Please design the seat that fixes a screwed-in side handle to the flank of a hand-guided welding gun. Datum: the handle's axis on the gun's side plate, x forward.

The handle has an M8 stud, 11.5 mm long, and a hexagonal foot 25 mm across flats. The operator pulls it forward or back with 400 N, 100 mm above that foot. The plate is 5 mm stainless with two M8 threads at x = −34, 12 mm either side of the axis. Live copper lies behind the plate, so neither stud nor bolts may come through it. The bolts are tightened to 10 N m.

Handles are swapped from side to side by hand, often, among water and spatter. There is one seat on each side of the gun: 300 a year.

The 5 mm plate is too thin for a handle's thread that is used again and again, so the block carries that thread itself. Steel S235 takes the wear; it is milled flat and zinc plated against the wet.

It is 12 mm thick: the 11.5 mm stud ends inside it, and an M8 × 18 bolt with its washer reaches 4.4 mm into the plate without coming through.

The block runs from x = −45 to 20 and is 44 mm wide. A backward pull is the worst, as the block then rocks on its rear edge, only 11 mm behind the bolts. That gives 400 N × 112 mm / 11 mm = 4.1 kN, or 2 kN on each bolt, against about 6 kN of clamping from 10 N m. A forward pull has a 54 mm lever and loads them far less.

The part in CadQuery (millimetres):

```python
"""Handle block."""

import cadquery as cq

CLEAR = {4: 4.5, 6: 6.6, 8: 8.5, 10: 10.5}  # clearance holes
BLOCK_X, BLOCK_W, BLOCK_T = (-45, 20), 44, 12  # about the handle
BLOCK_HOLES = [(-34, -12), (-34, 12)]

result = (
    cq.Workplane("XY")
    .center(sum(BLOCK_X) / 2, 0)
    .rect(BLOCK_X[1] - BLOCK_X[0], BLOCK_W)
    .extrude(BLOCK_T)
    .edges("|Z")
    .fillet(1)
    .faces(">Z")
    .workplane(origin=(0, 0, BLOCK_T))
    .pushPoints(BLOCK_HOLES)
    .hole(CLEAR[8])
    .faces(">Z")
    .workplane(origin=(0, 0, BLOCK_T))
    .hole(8)
)
```
